- One half of a ring that clamps a rubber suction cup to an aluminium disc. Users undo it with one key to change the cup.
- Datum: z = 0 is the plane of the two screws; the halves meet on a plane through the ring's axis.
- Cup: neck 85 mm across below z -7, at worst 86.6; groove 80 mm across from z -7 to -3.5; flange 82.5 mm above it. A metal washer inside leaves 3 mm of rubber in the groove, to be squeezed by about a sixth. Its brim, 81.7 mm across, carries the pull.
- Disc: flange 82.5 mm across, z -1 to 2, its back rising inward at 15° to 73 mm.
- Front half: M4×20 screws 96 mm apart, heads seated 7.5 mm before the meeting plane. Below each, centred at z -4.5, is a slot 8 × 2 mm, 5.5 mm deep from that plane.
- Nuts: M4 lock nuts, 7 mm over flats, 5 mm high; they must stay in when the screws are out.
- Load on the pair: 595 N along the axis, and 902 N sideways that acts at z -27.
- Top below z 8, where brackets bolt on.
- Oil, 15 to 40 °C; 3,000 a year.

The half is a channel that holds rubber and disc together, with an ear at each end. Moulding it in PA6-GF30 costs less than milling a curved channel 3,000 times. The mould opens along the screws, with 0.6° of draft, and pockets core out the thick ears.

- **Lower rib:** its 79 mm bore squeezes the groove's wall by 0.5 mm and reaches 1.35 mm under the washer's brim. It opens out over the last 8° at each end, so that it does not nip the rubber.
- **Upper rib:** its 15° underside draws the disc down as the screws close.
- **Skirt:** 86.6 mm, to admit the largest neck.
- **Pads:** they stand 0.4 mm proud round the screws and stop the closing, so the squeeze does not depend on torque.
- **Tongues:** 5.2 mm past the meeting plane, with 0.2 mm of play in the front half's slots; they line the halves up.
- **Nut pockets:** six crush ribs, 6.7 mm across their crests, grip each nut. The seat is 6 mm from the meeting plane, so the screw passes 1.5 mm beyond the nut.

Sideways load puts up to 451 N on each screw.

CAD program (build123d, mm):

```python
"""Rear clamp: z = 0 is the plane of the screws. The cup's heights are from its free lip, CLAMP_Z below that plane."""

import functools
import math
from build123d import *

CUP_H = 40.5
GROOVE_Z0 = 34.5
GROOVE_Z1 = 38
GROOVE_FLANK = 2  # degrees, the draft of the clamp's rib
FLANGE_D = 82.5
DISC_D = 73
DISC_FLANGE_H, WEDGE = 3, 15  # the flange's edge and the slope of its back in degrees
BREAK = 0.3
CLAMP_Z = 41.5
CLAMP_UP, CLAMP_DOWN = 7.9, 7.4
RING_D, RING_BORE = 94, 74
BAND_TOP, BAND_R = -0.3, 3  # where the upright band ends, and its round into the shoulder
SHOULDER = 45
TOP_R, BOTTOM_R = 6, 4
EAR_L, EAR_W, EAR_BLEND = 111, 60, 10
SPLIT = 0.8
PAD_L, PAD_W, PAD_DRAFT = 10, 6, 10  # the ears meet on pads round the screws, which set the rubber's squeeze
SCREW_SPACING = 96
SCREW_HOLE = 4.5
NUT_POCKET, NUT_SEAT = 7.2, 6
CRUSH_AF, CRUSH_D, CRUSH_L, CRUSH_LEAD = 6.7, 1, 3, 1.2  # six crush ribs keep each nut in: across their crests, size, length and lead-in
CHANNEL_D, CHANNEL_R = 83.6, 0.6  # its wall centres both flanges, and takes the side load from the washer's brim to the disc
SKIRT_BORE = 86.6
GRIP_D, NOSE_R = 79, 0.4  # the lower rib squeezes the groove's wall by a sixth
RIB_CLEAR, RIB_TAPER = 0.3, 8  # it passes over the neck's shoulder, and tapers toward its nose by so many degrees
FLARE, NOSE_FLARE, FLARE_ARC = 0.6, 1.3, 8  # the channel and the rib's nose open toward the split, over so many degrees, and nip no rubber
CLAMP_DRAFT = 0.6  # degrees along the screws
RIB_POCKET = (40.8, 5, 4.5, 12)  # x, z, length and depth of the coring in the upper rib
EAR_POCKET = (4.7, 6)  # z and length of the coring over each screw
SOCKET = (-4.5, 8)  # z and length of the front half's socket under each screw
POCKET_W, POCKET_FLOOR, POCKET_DRAFT = 2, 2, 1
TONGUE_L, TONGUE_PLAY, TONGUE_TIP = 5.2, 0.2, 0.4  # the rear half's tongues enter the sockets before the rubber is squeezed


def tan(degrees):
    return math.tan(math.radians(degrees))


def wedge_z(radius):
    """Height of the sloping back of the disc's flange, above the cup's rim."""
    return DISC_FLANGE_H + (FLANGE_D / 2 - radius) * tan(WEDGE)


def flank_z(radius):
    """Height of the upper flank of the cup's groove."""
    return GROOVE_Z1 + (radius - FLANGE_D / 2) * tan(GROOVE_FLANK)


def round_in(radius, rise):
    """How far a round of that radius has drawn in, at that rise from its widest line."""
    return radius - math.sqrt(radius ** 2 - max(rise, 0) ** 2)


def clamp_levels():
    """Rows of the clamp's skin from the bottom up: height, and how far ring and ears lie inside their full outline."""
    sin = lambda degrees: math.sin(math.radians(degrees))
    low, high = BOTTOM_R - CLAMP_DOWN, CLAMP_UP - TOP_R
    slope_z0, slope_z1 = BAND_TOP + BAND_R * sin(SHOULDER), high + TOP_R * sin(SHOULDER)
    slope_in = lambda z: round_in(BAND_R, slope_z0 - BAND_TOP) + (z - slope_z0) * tan(SHOULDER)
    heights = [low - BOTTOM_R * sin(a) for a in (84, 70, 56, 42, 28, 14, 0)]
    heights += [low + (high - low) * k / 6 for k in range(1, 6)]
    heights += [high + TOP_R * sin(a) for a in (0, 8, 16, 25, 34, 44, 54, 64, 74, 84)]
    rows = []
    for z in heights:
        ear = round_in(BOTTOM_R, low - z) + round_in(TOP_R, z - high)
        if z < slope_z0:
            ring = round_in(BOTTOM_R, low - z) + round_in(BAND_R, z - BAND_TOP)
        elif z < slope_z1:
            ring = slope_in(z)
        else:
            ring = slope_in(slope_z1) + ear - round_in(TOP_R, slope_z1 - high)
        rows.append((z, ring, ear))
    return rows


@functools.cache
def clamp_skin():
    """The solid outside of one half, toward -y: a ring with a sloping shoulder, blended into the two ends of an ellipse."""
    with BuildPart() as skin:
        for z, ring, ear in clamp_levels():
            level = Plane.XY.rotated((CLAMP_DRAFT * z / CLAMP_DOWN, 0, 0))
            with BuildSketch(Plane((0, 0, z), level.x_dir, level.z_dir)) as outline:
                Circle(RING_D / 2 - ring)
                Ellipse(EAR_L / 2 - ear, EAR_W / 2 - ear)
                Rectangle(2 * EAR_L, RING_D, align=(Align.CENTER, Align.MAX), mode=Mode.INTERSECT)
                fillet(outline.vertices().filter_by_position(Axis.Y, -EAR_W / 2, -1), EAR_BLEND)
        loft()
        split(bisect_by=Plane.XZ.offset(SPLIT / 2))
    return skin.part


@functools.cache
def clamp_channel():
    """The room inside the clamp: the upper rib rides on the disc's flange, the lower one enters the cup's groove."""
    wedge = lambda d: (d / 2, CUP_H + wedge_z(d / 2) - CLAMP_Z)
    flank = lambda d: (d / 2, flank_z(d / 2) - CLAMP_Z)
    under = lambda d: (d / 2, GROOVE_Z0 + RIB_CLEAR + (SKIRT_BORE - d) / 2 * tan(RIB_TAPER) - CLAMP_Z)
    far = 2 * CLAMP_UP
    with BuildPart() as room:
        with BuildSketch(Plane.XZ) as section:
            Polygon((0, -far), (SKIRT_BORE / 2, -far), under(SKIRT_BORE), under(GRIP_D), flank(GRIP_D), flank(CHANNEL_D),
                    wedge(CHANNEL_D), wedge(RING_BORE), (RING_BORE / 2, far), (0, far), align=None)
            corner = lambda at: section.vertices().sort_by_distance(at)[0]
            fillet([corner(flank(CHANNEL_D)), corner(wedge(CHANNEL_D))], CHANNEL_R)
            fillet([corner(under(GRIP_D)), corner(flank(GRIP_D))], NOSE_R)
            chamfer(corner(wedge(RING_BORE)), BREAK)
        revolve(axis=Axis.Z)
        # the lead-in at each end: wide at the split, and sunk in the channel where it runs out
        for side in (0, 180):
            for turn, wide, nose in ((0, FLARE, NOSE_FLARE), (FLARE_ARC if side else -FLARE_ARC, -BREAK, -BREAK)):
                inner, rib_nose, wall = DISC_D / 2 - FLARE, GRIP_D / 2 + nose, CHANNEL_D / 2 + wide
                ledge = flank(GRIP_D)[1] - wide
                roof = lambda radius: (radius, wedge(2 * radius)[1] + wide)
                with BuildSketch(Plane.XZ.rotated((0, 0, side + turn))):
                    Polygon((inner, -CLAMP_DOWN), (rib_nose, -CLAMP_DOWN), (rib_nose, ledge), (wall, ledge), roof(wall), roof(inner), align=None)
            loft(ruled=True)
    return room.part


def ear_plane(depth):
    """A plane across the screws, that far from the middle of the split; its normal points out of the half."""
    return Plane.XZ.offset(depth)


EARS = [(side * SCREW_SPACING / 2, 0) for side in (-1, 1)]


def clamp_coring(seat, *ear_pockets):
    """What is formed from the split face: the screw holes as far as the seat, and the pockets that keep the ears' walls even."""
    with BuildPart() as pins:
        with BuildSketch(ear_plane(seat)), Locations(*EARS):
            Circle(SCREW_HOLE / 2)
        extrude(amount=-seat, taper=-CLAMP_DRAFT)
        for x, z, length, depth in [RIB_POCKET, *((SCREW_SPACING / 2, *pocket, seat - POCKET_FLOOR) for pocket in ear_pockets)]:
            with BuildSketch(ear_plane(0)), Locations((-x, z), (x, z)):
                SlotOverall(length, POCKET_W)
            extrude(amount=depth, taper=POCKET_DRAFT)
    return pins.part


def ear_pads(tongues=False):
    """What stands on the split face: a pad round each screw and, on the rear half, the tongues that line the halves up."""
    z, length = SOCKET
    with BuildPart() as pads:
        if tongues:
            with BuildSketch(ear_plane(SPLIT / 2)), Locations(*EARS), Locations((0, z)):
                SlotOverall(length - TONGUE_PLAY, POCKET_W - TONGUE_PLAY)
            extrude(amount=-SPLIT / 2 - TONGUE_L, taper=POCKET_DRAFT)
            chamfer(pads.edges().group_by(Axis.Y)[-1], TONGUE_TIP)
        with BuildSketch(ear_plane(SPLIT / 2)), Locations(*EARS):
            SlotOverall(PAD_L, PAD_W)
        extrude(amount=-SPLIT / 2, taper=PAD_DRAFT)
    return pads.part


def nut_pockets():
    with BuildPart() as pockets:
        with BuildSketch(ear_plane(NUT_SEAT)), Locations(*EARS):
            RegularPolygon(NUT_POCKET / 2, 6, major_radius=False, rotation=30)
        extrude(amount=EAR_W / 2, taper=-CLAMP_DRAFT)
        # a crush rib on each flat, with a pointed lead-in
        foot = (Align.CENTER, Align.CENTER, Align.MIN)
        with Locations(ear_plane(NUT_SEAT)), Locations(*EARS), PolarLocations((CRUSH_AF + CRUSH_D) / 2, 6):
            Cylinder(CRUSH_D / 2, CRUSH_L, align=foot, mode=Mode.SUBTRACT)
            with Locations((0, 0, CRUSH_L)):
                Cone(CRUSH_D / 2, CRUSH_D / 10, CRUSH_LEAD, align=foot, mode=Mode.SUBTRACT)
    return pockets.part


def rear_features():
    return ear_pads(tongues=True), nut_pockets(), clamp_coring(NUT_SEAT, EAR_POCKET)


def clamp_half(pads, recesses, coring):
    skin, channel = clamp_skin(), clamp_channel()
    with BuildPart() as half:
        add(skin)
        add(pads)
        add(channel, mode=Mode.SUBTRACT)
        add(recesses, mode=Mode.SUBTRACT)
        add(coring, mode=Mode.SUBTRACT)
    return half.part


result = clamp_half(*rear_features())
```
